Motors travel loose in vans and crates with an oiled pinion sticking out. A cap must guard it until the motor is fitted. Distances run forward from the rear end of the teeth.

- Teeth 17.0 mm across, from 0 to 11.5
- Behind them a hub 13.4 mm across, back to -6.5
- In front an M6 nut, 10 mm across flats, to 16.7, and a stud end at 19.5
- Goes on and comes off by hand, without tools, many times
- Stays on when shaken, and cushions knocks on teeth and thread
- Bears gear oil; contains no silicone
- 3,000 a year

The cap has to stretch over the teeth and close again behind them, which asks for rubber. NBR resists the oil and brings no silicone. It is moulded over a core, and strips off that core just as it later strips off the pinion.

The mouth is 13.6 mm wide inside and sits round the hub. To come off, it must stretch by a quarter over the 17 mm teeth, so shaking won't free it. Over the teeth the inside is 16.8 mm, a light squeeze that stops rattling.

The cap then steps down over the nut, and its floor stays 0.4 mm clear of the stud. Walls are 0.8 mm along the straight parts, thin enough to stretch by hand. The tip ends in a hollow, slightly flared collar that fingers can grip to pull.

The model, in build123d:

```python
"""Shaft cap. Its mouth is at z = 0 and its tip points to -z; the rear end of the teeth is at z = -5.

NOSE_AT (the stud's end), CAP_AT, CAP_FLOOR_AT and the second numbers in CAP_STEPS are measured from the motor's flange face instead, where the rear end of the teeth is at -15.
"""

from build123d import *

CAST_R = 1.2
NOSE_AT = -34.5
CAP_T = 0.8
CAP_AT = -10
CAP_STEPS = [(7.6, CAP_AT), (7.6, -13.3), (9.2, -14.8), (9.2, -28.3), (7.3, -31), (7.3, -33.3), (5, -35.2), (4.8, -37), (5.3, -38.5)]
CAP_FLOOR_AT = -35.8


def section(points, rounded=(), radius=CAST_R):
    """A half section through (r, z) points, with the corners of the given numbers rounded."""
    with BuildSketch(Plane.XZ) as sketch:
        Polygon(*points, align=None)
        if rounded:
            fillet([sketch.vertices().sort_by_distance((*points[k], 0))[0] for k in rounded], radius)
    return sketch.sketch


def cap_room():
    """The cap's inside, as (r, z) points from its mouth to its floor."""
    grip, pinion, nut = (CAP_STEPS[k][0] - CAP_T for k in (0, 2, 4))
    return [(grip, 0), (grip, -3.7), (pinion, -5.2), (pinion, -18), (nut, -20.7), (nut, -22.9), (4, NOSE_AT - 0.4 - CAP_AT), (0, NOSE_AT - 0.4 - CAP_AT)]


def cap_skin():
    """The cap's outside, from its mouth to the hollow of its tip."""
    rim_r, tip = CAP_STEPS[-1]
    return [(r, z - CAP_AT) for r, z in [*CAP_STEPS, (rim_r - CAP_T, tip), (rim_r - 2 * CAP_T, CAP_FLOOR_AT), (0, CAP_FLOOR_AT)]]


with BuildPart() as cap:
    revolve(section(cap_skin() + cap_room()[::-1], rounded=range(1, 8), radius=1.5), Axis.Z)

result = cap.part
```
